A servo motor needs its shaft. All positions are measured rearward from the mounting face. The output end is plain, 14 h6, and reaches 30 mm forward. A bearing with a 15 mm bore sits from 0.5 to 11.5 mm, its inner ring 21.4 mm across; a second with a 10 mm bore sits from 50.2 to 58.2 mm, its inner ring 15.1 mm across. Between them a rotor yoke with a 14 mm bore, shrunk on from the rear, occupies 18 to 46 mm. Behind the second bearing an encoder hub with an 8 mm bore is held by an M3 screw and ends against the shaft at 63.2 mm.

It carries 196 N sideways in the middle of the output end, 68 N along the axis and 1.91 N m, at up to 6,000 rpm. The output end must run true to the front seat within 0.02 mm. 60,000 a year.

Strength isn't the issue: 196 N on a 21 mm lever gives about 12 MPa in bending at the front bearing, and about 13 at the yoke's undercut. True running is, so the shaft is turned from C45 and all its seats are ground between centres.

The only large diameter is a 19.4 mm collar from 11.5 to 18 mm. The front bearing stops on one side of it and the yoke on the other. From there the steps fall toward the rear, 14, 13, 10 and 8 mm, so yoke, bearing and hub each slide freely to their seats. The 13 mm neck is the rear bearing's shoulder, and both shoulders stay below the inner rings' outside.

The seats are 15.01 and 10.01 mm for a press fit in the bearings, and 14.022 mm for the shrink fit that carries the torque without a key. Undercuts 0.25 mm deep let the grinding wheel run out at the shoulders. The front centre hole stays in the shaft; the rear 60 degree centre is cut into the mouth of the M3 thread.

CAD program (FreeCAD, mm):

```python
"""Shaft."""

import math

import FreeCAD as App
import Part
from FreeCAD import Vector

SHAFT_D, SHAFT_OUT = 13.995, 30
LEAD_IN, BREAK = 0.4, 0.3
TAP_DRILL = {2: 1.6, 2.5: 2.05, 3: 2.5}
DRILL_POINT = 140
TAP_RUN_OUT = 0.8
FRONT_BEARING, FRONT_BEARING_AT = (15, 35, 11, 21.4), 0.5
REAR_BEARING, REAR_BEARING_AT = (10, 26, 8, 15.1), 50.2
COLLAR_AT = FRONT_BEARING_AT + FRONT_BEARING[2]
SHEETS = 80
SHEET_T = 0.35
STACK = SHEETS * SHEET_T
STACK_AT = 18
YOKE_BORE = 14
JOURNAL_FROM, COLLAR_D, NECK_D = -1, 19.4, 13
JOURNAL_OVER, YOKE_GRIP = 0.01, 0.022  # m5 under the bearings, shrink fit in the yoke
STUB_D, STUB_FROM, STUB_END, STUB_THREAD, STUB_CENTRE_D = 8, 58.8, 63.2, 7, 4
UNDERCUT_WIDE, UNDERCUT_DEEP = 1.1, 0.25
TIP_CHAMFER, CENTRE_D, CENTRE_PILOT, CENTRE_DEEP = 0.5, 2.2, 1, 2.2
HUB_PLAY = 0.02


def tan(degrees):
    return math.tan(math.radians(degrees))


def half_section(*corners):
    """What a round piece shows on one side of its axis, from (radius, z) corners."""
    points = [Vector(r, 0, z) for r, z in corners]
    return Part.Face(Part.makePolygon(points + points[:1]))


def revolve(section):
    """The round piece with this half section."""
    return section.revolve(Vector(0, 0, 0), Vector(0, 0, 1), 360)


def point_length(d):
    return d / 2 / tan(DRILL_POINT / 2)


def blind_hole(d, deep):
    """A drilled hole from z = 0 down."""
    return revolve(half_section((0, 0), (d / 2, 0), (d / 2, -deep), (0, -deep - point_length(d))))


def tapped_hole(d, deep):
    """A blind thread from z = 0 down, with the tap drill's run-out."""
    thread = Part.makeCylinder(d / 2, deep, Vector(0, 0, -deep))
    return thread.fuse(blind_hole(TAP_DRILL[d], deep + TAP_RUN_OUT)).removeSplitter()


FRONT_JOURNAL, REAR_JOURNAL = FRONT_BEARING[0] + JOURNAL_OVER, REAR_BEARING[0] + JOURNAL_OVER
YOKE_SEAT, STUB_SEAT = YOKE_BORE + YOKE_GRIP, STUB_D - HUB_PLAY
SHAFT_SEATS = [(SHAFT_D, -SHAFT_OUT, JOURNAL_FROM - TIP_CHAMFER), (FRONT_JOURNAL, JOURNAL_FROM, COLLAR_AT), (YOKE_SEAT, STACK_AT, STACK_AT + STACK),
               (REAR_JOURNAL, REAR_BEARING_AT, STUB_FROM), (STUB_SEAT, STUB_FROM, STUB_END)]
UNDERCUTS = [(FRONT_JOURNAL, COLLAR_AT - UNDERCUT_WIDE), (YOKE_SEAT, STACK_AT), (REAR_JOURNAL, REAR_BEARING_AT)]


def shaft_corners(stock=0):
    """The outline from the tip to the rear end, with so much stock a side on the ground seats."""
    out, front, yoke, rear, stub = (d / 2 + stock for d, _, _ in SHAFT_SEATS)
    collar, neck, yoke_end = COLLAR_D / 2, NECK_D / 2, STACK_AT + STACK
    return [(out - TIP_CHAMFER, -SHAFT_OUT), (out, TIP_CHAMFER - SHAFT_OUT), (out, JOURNAL_FROM - TIP_CHAMFER), (front, JOURNAL_FROM),
            (front, COLLAR_AT), (collar - BREAK, COLLAR_AT), (collar, COLLAR_AT + BREAK), (collar, STACK_AT - BREAK), (collar - BREAK, STACK_AT),
            (yoke, STACK_AT), (yoke, yoke_end), (neck, yoke_end + 1), (neck, REAR_BEARING_AT - BREAK), (neck - BREAK, REAR_BEARING_AT),
            (rear, REAR_BEARING_AT), (rear, STUB_FROM - LEAD_IN), (rear - LEAD_IN, STUB_FROM), (stub, STUB_FROM),
            (stub, STUB_END - LEAD_IN), (stub - LEAD_IN, STUB_END)]


shaft = revolve(half_section((0, -SHAFT_OUT), *shaft_corners(), (0, STUB_END)))
for d, start in UNDERCUTS:
    bottom = d / 2 - UNDERCUT_DEEP
    shaft = shaft.cut(revolve(half_section((bottom, start), (bottom + 1, start),
                                           (bottom + 1, start + UNDERCUT_WIDE), (bottom, start + UNDERCUT_WIDE))))

# Centre hole DIN 332 A1
pilot = blind_hole(CENTRE_PILOT, CENTRE_DEEP).rotated(Vector(0, 0, 0), Vector(1, 0, 0), 180)
shaft = shaft.cut(pilot.translated(Vector(0, 0, -SHAFT_OUT)))
shaft = shaft.cut(revolve(half_section((0, -SHAFT_OUT), (CENTRE_D / 2, -SHAFT_OUT), (0, CENTRE_D / 2 / tan(30) - SHAFT_OUT))))

# Thread for the hub's screw, with a 60 degree centre
shaft = shaft.cut(tapped_hole(3, STUB_THREAD).translated(Vector(0, 0, STUB_END)))
shaft = shaft.cut(revolve(half_section((0, STUB_END), (0, STUB_END - STUB_CENTRE_D / 2 / tan(30)), (STUB_CENTRE_D / 2, STUB_END))))

result = shaft.removeSplitter()
Part.show(result)
```
